Four M2.5 screws hold a robot arm's shoulder bracket to a 4 mm ABS disc, with their heads underneath. In the worst pose the arm's 2.1 N m pulls about 50 N on a screw, besides its tightening force. The plastic must not creep under the heads. Please design the part that goes between.

From the turning axis: the bracket screws lie on radius 11, at 45° and every 90°. Six M3 screws from above pass through on radius 30, at 30° and every 60°, and clamp your part against a spacer ring of 70 mm outside and 46 mm bore. A cable slot in the disc begins at radius 38.5 and must stay open. Quantity: 500 a year, used indoors.

A 4.5 mm screw head over a 2.9 mm hole bears on only 9.3 mm². The arm's 50 N alone makes 5.4 MPa there, and tightening adds more for as long as the product lives. ABS would creep and the screws would loosen.

I use 2 mm 5052 aluminium sheet, laser-cut, tumbled and anodised black. It takes the heads and spreads their pull over the underside of the disc.

The diameter is 70 mm, the same as the spacer ring. The six M3 screws then clamp it round its rim with 3.3 mm of metal outside their holes, and the cable slot stays 3.5 mm clear. Holes are 3.4 mm for M3 and 2.9 mm for M2.5. A 10 mm bore is cut in the centre.

The part in build123d (millimetres):

```python
"""Backing plate. Takes the heads of the shoulder bracket's screws, and spreads the arm's moment over the underside of the disc."""

import math
from types import SimpleNamespace as Sizes
from build123d import *

SHEET = 2
CLEAR = {2: 2.4, 2.5: 2.9, 3: 3.4}  # clearance holes, ISO 273 medium
LARGE = Sizes(nose=13, tail=48.1, half=20.1, body=13.8, body_end=41.8, corner=6.5, tab=17, cover=20.5, face=24,  # Dynamixel MX-64
              side=17.3, side_holes=(4, -18, -40), end=45.3, end_holes=11, bay=16,
              horn=28, circle=22, thread=2.5, screw=5, boss=10, centre=3, spline=8, teeth=32)
COUPLING_R = 30
COUPLING_D = 70
WEB_BORE = 10
UP = (Align.CENTER, Align.CENTER, Align.MIN)


def polar(radius, angle):
    return radius * math.cos(math.radians(angle)), radius * math.sin(math.radians(angle))


def circle_of(radius, count, start=0):
    return [polar(radius, start + k * 360 / count) for k in range(count)]


COUPLING_HOLES = circle_of(COUPLING_R, 6, 30)
BRACKET_HOLES = circle_of(LARGE.circle / 2, 4, 45)

with BuildPart() as plate:
    Cylinder(COUPLING_D / 2, SHEET, align=UP)
    Hole(WEB_BORE / 2)
    with Locations(COUPLING_HOLES):
        Hole(CLEAR[3] / 2)
    with Locations(BRACKET_HOLES):
        Hole(CLEAR[2.5] / 2)

result = plate.part
```
